- Roof of a quadcopter's electronics bay and bridge under its battery.
- Coordinates from the rotors' centre: x across, y to the tail, in mm.
- It rests on two metal cheeks in front, M3 screws at (±12, -29.5), and on a wall at the tail, M3 screws at (±11, 57.75). Nothing supports it between.
- The pack is 35 wide and 75 long and presses down with up to 14 N anywhere between the supports. Its strap goes round pack and plate behind y = 27 and mustn't creep forward.
- Two light radio modules, 3.5 thick, are stuck to the underside: 20 x 25 at (0, -6), 18 x 11 at (-5, 12.5). The flight controller's four M3 screws stand up to 4 below the plate, at (±15.25, ±15.25).
- Propellers sweep in to x = ±21.5 at y = ±81.
- A few grams matter, sheet must be cheap, and conductive dust is barred from the workshop. 1,000 a year.

The span between the screws is 87 mm, and the pack may sit at its middle: 14 x 87 / 4 = 305 N mm. In 2 mm phenolic laminate with 20 mm of width left between the slots, that is 23 MPa, with a sag of about 2 mm. The stress is low; the sag has to be allowed for under the plate. The plate itself keeps 2 mm over the flight controller's screws, but at (-5, 12.5) the smaller module has too little room: it hangs 3.5 mm down and reaches 0.25 mm over the screw at (-15.25, 15.25), which ends 4 mm down, so the sag would bring it onto the steel. The designer of the electronics is therefore asked to move it 1.5 mm inward, to (-3.5, 12.5), where it passes the screw by 1.25 mm. The plate suits that place: the module sticks to the full 6.5 mm of the middle web and to 1.75 mm of the web at its outer edge. The sheet is cheap and makes no conductive dust when routed.

The plate is 95.5 mm long and at most 40 mm wide, inside the propellers. Behind y = 27 it narrows to 34 mm. The 38 mm wide shoulder ahead of that waist stops the strap from creeping forward.

Five lengthwise slots save about 2.5 g. They run along the span, since crosswise slots would cut the strips that carry the pack. The webs between them leave room to stick the modules on. A short cross slot lies between the front screws, where bending is small.

CAD program (CadQuery, mm):

```python
"""Top plate."""

import cadquery as cq

PLATE_T = 2
M3_CLEAR = 3.2
CHEEK_T = 4.5
CAMERA_W = 28.5
CHEEK_MID = CAMERA_W / 2 - CHEEK_T / 2
ROOF_BOLT = (CHEEK_MID, -29.5)
TAIL_BOLT = (11, 57.75)
TOP = [(16, -33.5, 2.5), (16.5, -28, 4), (20, -24, 2), (20, -16, 3), (17.5, -12, 4), (17.5, 14, 4), (19, 18, 3), (19, 24, 3), (17, 27, 4), (17, 58, 3), (13.5, 62, 3)]
TOP_VENT = (-27.5, 13, 4.5)  # y, length, width
TOP_SLOTS = [(-7, -15, 24.5, 7.5), (7, -15, 24.5, 7.5), (0, 31, 54.5, 7.6), (-8.7, 33, 51.5, 3.6), (8.7, 33, 51.5, 3.6)]  # x, from y, to y, width
SLOT_CORNER = 0.4  # corner radius as a share of the width


def pair(p):
    return [(-p[0], p[1]), (p[0], p[1])]


def both_sides(half):
    return half + [(-x, y, r) for x, y, r in reversed(half)]


def outline(corners):
    """A plate through corners (x, y, radius)."""
    plate = cq.Workplane("XY").polyline([c[:2] for c in corners]).close().extrude(PLATE_T)
    for x, y, r in corners:
        if r:
            plate = plate.edges(cq.selectors.NearestToPointSelector((x, y, PLATE_T / 2))).fillet(r)
    return plate


top = outline(both_sides(TOP))

for x, start, end, w in TOP_SLOTS:
    slot = (
        cq.Workplane("XY", origin=(x, (start + end) / 2, 0))
        .rect(w, end - start)
        .extrude(PLATE_T)
        .edges("|Z")
        .fillet(SLOT_CORNER * w)
    )
    top = top.cut(slot)

vent = cq.Workplane("XY", origin=(0, TOP_VENT[0], 0)).slot2D(*TOP_VENT[1:]).extrude(PLATE_T)
top = top.cut(vent)

bolts = (
    cq.Workplane("XY")
    .pushPoints(pair(ROOF_BOLT) + pair(TAIL_BOLT))
    .circle(M3_CLEAR / 2)
    .extrude(PLATE_T)
)
top = top.cut(bolts)

result = top
```
